A small generator at the end of an alternator's shaft powers the voltage regulator: an eight-pole magnet ring, 120 mm across and 40 mm long, turns at 1800 rpm inside this part, which carries the flux and holds a three-phase winding of twelve tooth coils. Each gap between teeth takes 46 wires of 1.4 mm, and the mean flux density at the magnet is about 0.8 T. The part sits in a bore of 189.95 mm in a cast bracket, where two M8 set screws lock it; 400 a year.

Eight poles at 1800 rpm make 120 Hz, and solid iron would heat up in that field. So this is a stack of thin electrical-steel laminations, stamped and interlocked, 40 mm long like the magnet.

The bore is 122 mm, which leaves a gap of 1 mm. Twelve slots of 14 × 18 mm give 252 mm² each for 71 mm² of copper, with room for insulation and for winding through the 4 mm mouths. The tooth tips overhang the slots and keep the wires in.

Behind the slots 13 mm of iron remain. Half a pole's flux passes there: 0.8 × 47 / 2 / 13 is about 1.4 T, still short of saturation. The outside is ground to 190 mm after stacking, for a light press of 0.05 mm in the bracket.

The model, in FreeCAD:

```python
"""Pilot stator core."""

import FreeCAD as App
import Part
from FreeCAD import Vector

X = Vector(1, 0, 0)
SMALL_GAP = 1
PILOT_X = (-1245, -1205)
MAGNET_D = 120
PILOT_D = 190
PILOT_SLOTS = (12, 14, 64, 82, 4)


def slot_bars(span, count, width, inner, outer):
    bar = Part.makeBox(span[1] - span[0], outer - inner, width, Vector(span[0], inner, -width / 2))
    return [bar.rotated(Vector(0, 0, 0), X, 360 * i / count) for i in range(count)]


def slotted_core(span, outside, bore, slots):
    """The tooth tips overhang the copper and keep it in its slot."""
    count, width, inner, outer, mouth = slots
    start = Vector(span[0], 0, 0)
    length = span[1] - span[0]
    core = Part.makeCylinder(outside / 2, length, start, X)
    core = core.cut(Part.makeCylinder(bore / 2, length, start, X))
    core = core.cut(slot_bars(span, count, width, inner, outer))
    core = core.cut(slot_bars(span, count, mouth, bore / 2 - 3, outer))
    return core.removeSplitter()


result = slotted_core(PILOT_X, PILOT_D, MAGNET_D + 2 * SMALL_GAP, PILOT_SLOTS)
Part.show(result)
```
